- Closes the top of a hydraulic jack, guides its ram and ends the stroke. Heights count upwards from the face that presses on the tank's gasket.
- Gasket: 104 mm inside, 111 mm outside, on a pipe of 106.3 mm bore.
- Cylinder: outside thread M75 x 1.5 from -26 to +1 mm. Its top edge has two open slots.
- Ram: 57.8 mm in diameter, sliding through. Oil must stay in and workshop dust out.
- Piston collar: 62.9 mm outside, with 0.5 mm chamfers. It must stop at +2 mm, pushing up with 85 kN.
- The space above the collar must breathe into the tank, which surrounds the cylinder.
- A spanner tightens the part from above.
- 1,200 a year.

The collar sets the material. It meets the nut only between the 58 mm bore and its own chamfer at 61.9 mm, which is 367 mm², so 85 kN gives 232 MPa. I choose ductile iron, sand cast with 1.5° of draft on the 86 mm hexagon.

Bore and thread are turned in one chucking, so ram and cylinder share an axis. The bore gives the ram 0.2 mm of play. Near its top, a groove 62.8 mm in diameter and 3.7 mm wide takes an O-ring of 3 mm cord that seals and wipes.

The thread is 21 mm long, in a boss 90 mm across. Above it, an 84 mm groove gives the threading tool its run-out and collects air and oil from the cylinder's slots. A 3 mm hole leads from there down through the boss into the tank. A 103.8 mm spigot centres the gasket and stays clear of the pipe.

The part in CadQuery (millimetres):

```python
"""Top nut."""

from math import cos, radians, sin, sqrt, tan
import cadquery as cq

DRILL_POINT = 1 / tan(radians(59))  # length of a drill's point for each mm of radius
GASKET_BORE = 104
FLANGE_D = 111
FLANGE_T = 14
HEX_AF = 86
HEX_H = 22
HEX_CHAMFER = 6
NUT_MOUTH = 1.2
NUT_H = FLANGE_T + HEX_H
SPIGOT_L, BOSS_D, BOSS_L, NUT_STOP, RAM_RING_Z = 4, 90, 22, 2, 29  # underside and inside of the nut
VENT_GROOVE_D, VENT_GROOVE_W, VENT_D, VENT_R = 84, 3, 3, 41  # the room over the piston opens to the reservoir through the nut
CYLINDER_D = 75
BIG_CORD, BIG_GROOVE_W, SQUEEZED = 3, 3.7, 0.8  # an O-ring's room is 0.8 of its cord
RAM_D = 58
DRAFT = 1.5


def half_section(*points):
    """A turned piece's outline as (radius, height), ready to revolve."""
    return cq.Workplane("XZ").polyline(points).close()


def nut_crown():
    """The flange and the hexagon, whose faces stay as cast."""
    corner = HEX_AF / sqrt(3)
    corners = [(corner * cos(radians(a)), corner * sin(radians(a))) for a in range(0, 361, 60)]
    hexagon = cq.Sketch().polygon(corners).vertices().fillet(3)
    crown = cq.Workplane("XY").workplane(offset=FLANGE_T).placeSketch(hexagon).extrude(HEX_H, taper=DRAFT)
    crown = crown.cut(
        half_section((HEX_AF / 2 - 2, NUT_H), (corner, NUT_H - HEX_CHAMFER), (corner, NUT_H)).revolve()
    )
    flange = cq.Workplane("XY").circle(FLANGE_D / 2).extrude(FLANGE_T)
    hexagon_foot = cq.selectors.BoxSelector(
        (-corner - 1, -corner - 1, FLANGE_T - 0.1), (corner + 1, corner + 1, FLANGE_T + 0.1), boundingbox=True
    )
    return flange.union(crown).edges(hexagon_foot).fillet(2)


NUT_SPIGOT_D = GASKET_BORE - 0.2  # centres the gasket, and stays clear of the pipe
RAM_GROOVE_D = RAM_D + 2 * SQUEEZED * BIG_CORD
NUT_OUTSIDE = [(BOSS_D / 2 - 1, -BOSS_L), (BOSS_D / 2, 1 - BOSS_L), (BOSS_D / 2, -SPIGOT_L), (NUT_SPIGOT_D / 2 - 1, -SPIGOT_L),
               (NUT_SPIGOT_D / 2, 1 - SPIGOT_L), (NUT_SPIGOT_D / 2, 0)]

nut = nut_crown().union(half_section((0, -BOSS_L), *NUT_OUTSIDE, (0, 0)).revolve())
nut = (
    nut.faces(">Z").workplane(origin=(0, 0, NUT_H))
    .cskHole(RAM_D, RAM_D + 2 * NUT_MOUTH, 90)
)

cylinder = cq.Workplane("XY", origin=(0, 0, -BOSS_L)).circle(CYLINDER_D / 2).extrude(BOSS_L + NUT_STOP)
vent_groove = (
    cq.Workplane("XY", origin=(0, 0, NUT_STOP - VENT_GROOVE_W))
    .circle(VENT_GROOVE_D / 2).extrude(VENT_GROOVE_W)
)
vent = (
    half_section((0, 0), (VENT_D / 2, 0), (VENT_D / 2, BOSS_L), (0, BOSS_L + VENT_D / 2 * DRILL_POINT))
    .revolve()
    .translate((0, VENT_R, -BOSS_L))
)
ram_groove = (
    cq.Workplane("XY", origin=(0, 0, RAM_RING_Z - BIG_GROOVE_W / 2))
    .circle(RAM_GROOVE_D / 2).extrude(BIG_GROOVE_W)
)

result = nut.cut(cylinder).cut(vent_groove).cut(vent).cut(ram_groove)
```
